A row of switchgear panels needs a common earth conductor along its floor. This is the first length. It connects the station's earth to panel 1 and hands on to the next length in panel 2. It must carry 20 kA for 2 s, for which the standard allows 141 A/mm² in copper.

Count from the middle of panel 1, to the right. M12 bolts stand in the steel floors at 0 and 800 mm, both floors level. At 800 the next length lies on top, under the same bolt. The station's earth cable comes up through the floor at −290, 55 mm in front of the line of these bolts; its lug takes two M12 bolts 40 mm apart, left of there. The left wall's inner face is at −397. Between the panels, at 400, the conductor passes a window 44 mm wide that leaves 22 mm above the floor.

It stays indoors and dry. 200 a year.

Both floors are level and the next length comes on top, so this one can be a plain straight bar: 1,200 mm of copper ETP, sawn and drilled. At 200 a year it needs no tool of its own.

The section is 40 × 10 mm. The weakest place is a bolt hole, where (40 − 13.5) × 10 = 265 mm² remain. There 20 kA makes 75 A/mm², about half of what is allowed. The width also gives an M12 washer of 29 mm a full seat, and passes the window with 2 mm to spare on each side.

Four holes of 13.5 mm take the M12 bolts. Those at 0 and 800 clamp the bar to the floors, and their play takes up small errors in how the panels stand. Those at −350 and −310 are for the station's lug. As drawn, the floor is closed below them, so the lug's bolts can't go in. The designer of panel 1's floor is asked to add two holes of 13.5 mm there before it is made, each with an M12 weld nut underneath, as nobody can reach a loose nut once the panel stands.

It stays bare: it is at earth potential, and the floors and lugs must touch metal.

The model, in CadQuery:

```python
"""Earth bar."""

import cadquery as cq

WIDTH = 800
BAR_T = 10
EARTH_W = 40
BAR_EDGE = 2
BAR_LAP = 30
EARTH_HOLE = 13.5

EARTH_ENDS, EARTH_HOLES = (-370, WIDTH + BAR_LAP), (-350, -310, 0, WIDTH)  # the first length is straight; bar end 40, for the station earth

result = (
    cq.Workplane("XY", origin=(EARTH_ENDS[0], 0, 0))
    .box(EARTH_ENDS[1] - EARTH_ENDS[0], EARTH_W, BAR_T, centered=(False, True, False))
    .edges("|X")
    .fillet(BAR_EDGE)
    .faces(">Z")
    .workplane(origin=(0, 0, 0))
    .pushPoints([(x, 0) for x in EARTH_HOLES])
    .hole(EARTH_HOLE)
)
```
